Each actuator has two of these, so 10,000 a year. The piston seals a 30 mm bore and pushes a steel rack with up to 707 N (1.0 MPa). Measure from the rack's end face, positive toward the air.

The rack's post is 10 mm wide and reaches 4.8 mm above the bore's axis. On that axis it has a spigot, 6.97 mm across and 2.5 long with an R0.5 root, threaded M4. The screw's head is 9.4 mm across and 2.2 high; an O-ring, 4 × 1, seals it.

The piston carries a lip seal 30 × 22 × 3.25, a wear ring 2.5 wide and 1.5 thick, and a ring magnet 29 × 24 × 2 for position switches. The wear ring alone should touch the bore, apart from the seal.

The cylinder's cover comes as near as +11.1 and is open in its middle 24 mm. The air is dry, at 0 to 60 °C.

Three rings have to sit side by side in barely 11 mm. From the rack outward I place magnet, wear ring and seal, and end the crown at 10.5 mm, 0.6 short of the cover.

At this quantity I die cast it in A380 and turn the fits. The lands are 29.5 mm across, 0.25 clear of the bore, so only the wear ring and seal touch it. The seal's groove is 22 mm across at its floor and 3.5 wide.

A cored pocket saves weight and avoids a thick lump. It leaves 1.7 mm of wall under the groove and a central pad 11 mm across. The pad meets the post on about 40 mm², so 707 N gives 18 MPa.

The pad's recess is 2.8 mm deep for the 2.5 mm spigot, so the faces meet first. Its mouth is chamfered 0.5 to clear the root. The screw head is sunk 1.8 mm, with a small seat below it for the O-ring.

The part in CadQuery (millimetres):

```python
"""Piston."""

from math import radians, tan
import cadquery as cq

BORE = 30  # H9 once anodised
LEAD_IN = 0.3
REGISTER_D = 7
REGISTER_LENGTH = 2.5
REGISTER_ROOT = 0.5
PISTON_D, PISTON_LENGTH = BORE - 0.5, 10.5  # its lands stay clear of the bore
MAGNET_ID = 24
MAGNET_WIDTH = 2
HUB_D, HUB_LENGTH = MAGNET_ID - 0.15, MAGNET_WIDTH + 0.1
WEAR_WIDTH = 2.5
WEAR_SEAT_D, WEAR_SEAT_TO = BORE - 3.1, HUB_LENGTH + WEAR_WIDTH + 0.1  # ISO 10766
GROOVE_D, GROOVE_FROM, GROOVE_WIDTH = 22, 5.8, 3.5  # for a 30 x 22 x 3.25 pneumatic lip seal
POCKET_D, POCKET_DEPTH, PAD_D = 18.5, 7, 11
REGISTER_DEPTH = REGISTER_LENGTH + 0.3
SCREW_HOLE = 4.3
SCREW_SEAT_D, SCREW_SEAT_Z = 10, 8.7
RING_SEAT_D, RING_SEAT_DEPTH = 6.4, 0.8
STOCK = 0.4
DRAFT_IN = 3
CAST_FILLET = 0.5


def half_section(*points):
    """A closed outline of (radius, z) points, revolved about Z."""
    return cq.Workplane("XZ").polyline(points).close().revolve(360, (0, 0), (0, 1))


def cast_pocket():
    """The drafted pocket round the centre pad, from the casting's end face with its stock."""
    end = -STOCK
    spread = (POCKET_DEPTH - end) * tan(radians(DRAFT_IN))
    pocket = half_section(
        (PAD_D / 2, end),
        (PAD_D / 2 + spread, POCKET_DEPTH),
        (POCKET_D / 2, POCKET_DEPTH),
        (POCKET_D / 2 + spread, end),
    )
    return pocket.faces(">Z").edges().fillet(2 * CAST_FILLET)


def hub_outline():
    """A piston's seats for magnet and wear ring as (radius, z), from the hub's end to the first land."""
    hub, seat, r = HUB_D / 2, WEAR_SEAT_D / 2, PISTON_D / 2
    return [(hub - LEAD_IN, 0), (hub, LEAD_IN), (hub, HUB_LENGTH), (seat - LEAD_IN, HUB_LENGTH), (seat, HUB_LENGTH + LEAD_IN),
            (seat, WEAR_SEAT_TO), (r - LEAD_IN, WEAR_SEAT_TO), (r, WEAR_SEAT_TO + LEAD_IN)]


def rim_outline():
    """A piston's seal groove and crown as (radius, z)."""
    r, groove_to = PISTON_D / 2, GROOVE_FROM + GROOVE_WIDTH
    return [(r, GROOVE_FROM), (GROOVE_D / 2, GROOVE_FROM), (GROOVE_D / 2, groove_to), (r, groove_to), (r, PISTON_LENGTH - LEAD_IN), (r - LEAD_IN, PISTON_LENGTH)]


def register_outline():
    """The recess for the rack's spigot as (radius, z), from its mouth to its floor."""
    r = REGISTER_D / 2
    return [(r + REGISTER_ROOT, 0), (r, REGISTER_ROOT), (r, REGISTER_DEPTH), (0, REGISTER_DEPTH)]


ring_seat = cq.Workplane("XY", origin=(0, 0, SCREW_SEAT_Z)).circle(RING_SEAT_D / 2).extrude(-RING_SEAT_DEPTH)

result = (
    half_section(*register_outline()[::-1], *hub_outline(), *rim_outline(), (0, PISTON_LENGTH))
    .cut(cast_pocket())
    .faces(">Z")
    .workplane(origin=(0, 0, 0))
    .cboreHole(SCREW_HOLE, SCREW_SEAT_D, PISTON_LENGTH - SCREW_SEAT_Z)
    .cut(ring_seat)
)
```
